Needed: the link between a crank and the heavy spring that it charges, 300 a year. Its eyes are 486 mm apart. At the crank end it turns on a 36 mm pin in a flanged bush, 40 mm outside and 20 mm long under the flange. At the spring end it turns on a 16 mm pin in a bush 18 mm outside and 20 mm long, inside a fork 22 mm wide whose slot is 30 mm deep behind the pin. The spring pulls with up to 31.7 kN, always in tension, through 10,000 cycles in a dry cabinet.

A link that is only ever pulled can be a flat bar, so I cut it from 20 mm S355 plate. That thickness matches both bushes and leaves 1 mm a side in the fork.

The small eye decides the width. With a 20 mm radius around an 18 mm bore, (40 - 18) x 20 = 440 mm² remains, and 31.7 kN makes 72 MPa. The same radius leaves 10 mm to the bottom of the fork's slot. The crank eye has a 33 mm radius around its 40 mm bore, for 61 MPa, and tapers into the 40 mm wide shank over the first 70 mm.

Both eyes are finished in one set-up, so their distance and direction agree. Two 9 mm holes in the shank hold the strap down for that. At the holes 620 mm² is left, more than at the small eye.

The part in OpenSCAD (millimetres):

```openscad
// Closing strap.

$fn = 96;

eps = 0.01;

CLEAR_M8 = 9;
LEVER_T = 20;
PIN_D = 16;
CRANK_PIN_D = 36;
PIN_EYE_R = 33;
CLOSING_STRAP = 486;
STRAP_TOOLING = [[70, 0], [435, 0]];

length = CLOSING_STRAP;

// The outline of a lever: pairs of circles [x, y, r], each joined by its tangents.
module lobes(pairs) {
    for (pair = pairs)
        hull()
            for (c = pair)
                translate([c[0], c[1]])
                    circle(r = c[2]);
}

module bore(d, length, places = [[0, 0]]) {
    for (p = places)
        translate([p[0], p[1], -eps])
            cylinder(d = d, h = length + 2 * eps);
}

difference() {
    linear_extrude(height = LEVER_T)
        lobes([
            [[0, 0, PIN_EYE_R], [70, 0, 20]],
            [[70, 0, 20], [length, 0, 20]]
        ]);
    bore(CRANK_PIN_D + 4, LEVER_T);
    bore(PIN_D + 2, LEVER_T, [[length, 0]]);
    bore(CLEAR_M8, LEVER_T, STRAP_TOOLING);
}
```
